- Adjustable end stop for the swivelling head of a bench tool grinder. Each machine has two, so 2,000 a year.
- Datum: the top face of a fixed iron flange, 10 mm thick.
- The pin goes in from below, through an 8 mm hole 25.3 mm from the swivel axis. Underneath, a flat 10 mm across surrounds the hole. An M4 lock screw in the flange's rim meets the pin at half the flange's thickness.
- A steel stop plate turns with the head and strikes the pin between 0.5 and 3 mm above the datum. It is fixed in a recess from 19 to 30 mm radius, which turns with it over the pin and whose roof is 3 mm above the datum.
- The stop must trim by at least 1.5 degrees each way, from below, with a screwdriver.
- Load: a hand pushing 30 N at 159 mm from the axis gives about 195 N at the pin.

A tip set off centre turns a twist of the pin into a fine shift of the stop. The tip stands 0.8 mm off the shank's axis. In its middle setting the tip is nearest the swivel axis, 24.5 mm from it. A quarter turn from there trims the stop by 1.6 degrees one way and 2.0 degrees the other, as the tip also moves outward.

The tip is 5 mm across, so with its offset it stays inside the 7.96 mm shank and passes up through the 8 mm hole. It ends 2.6 mm above the flange, which meets 2.1 mm of the stop plate and leaves 0.4 mm under the recess's roof. The push acts about 1.75 mm above the tip's root: 195 x 1.75 / 12.3 = 28 N/mm², little for C45.

The shank is plain, so the lock screw holds it at any angle, and it stops 0.2 mm below the flange's top. Underneath, an 11 mm head sets the height and has a 1.5 mm screwdriver slot. Its chamfer keeps the seat within the flat.

The pin is turned from bar; tip and slot are milled, and it is blackened.

CAD program (FreeCAD, mm):

```python
"""Eccentric pin, upright as fitted.

z is the shank's axis. The datum, the flange's top face, lies at z = 36; in the middle setting the swivel axis lies toward -x.
"""

import FreeCAD as App
import Part
from FreeCAD import Vector

RUN = 0.04
UNDERCUT_W = 1.5
UNDERCUT_DEPTH = 0.3
FLANGE_Z = (26, 36)
STOP_PIN_THROW = 0.8
STOP_TIP_D = 5
STOP_TIP_L = 2.8
DRIVER_SLOT = 1.5


def ring(outside, z0, z1, edge=0.4):
    """A plug with its outer edges broken."""
    plug = Part.makeCylinder(outside / 2, z1 - z0, Vector(0, 0, z0))
    rims = [e for e in plug.Edges if isinstance(e.Curve, Part.Circle)]
    return plug.makeChamfer(edge, rims)


under, top = FLANGE_Z
head = under - 9
r = (8 - RUN) / 2
shaft_top = top - 0.2

pin = ring(11, head, under, 0.8)

# Room for the edge of the flange's hole, so that the head seats flat.
undercut = Part.makeCylinder(r - UNDERCUT_DEPTH, UNDERCUT_W, Vector(0, 0, under))
shaft = Part.makeCylinder(r, shaft_top - under - UNDERCUT_W, Vector(0, 0, under + UNDERCUT_W))
stop_tip = Part.makeCylinder(STOP_TIP_D / 2, STOP_TIP_L, Vector(-STOP_PIN_THROW, 0, shaft_top))
pin = pin.multiFuse([undercut, shaft, stop_tip])

slot = Part.makeBox(12, DRIVER_SLOT, DRIVER_SLOT, Vector(-6, -DRIVER_SLOT / 2, head))
pin = pin.cut(slot).removeSplitter()

result = pin
Part.show(result)
```
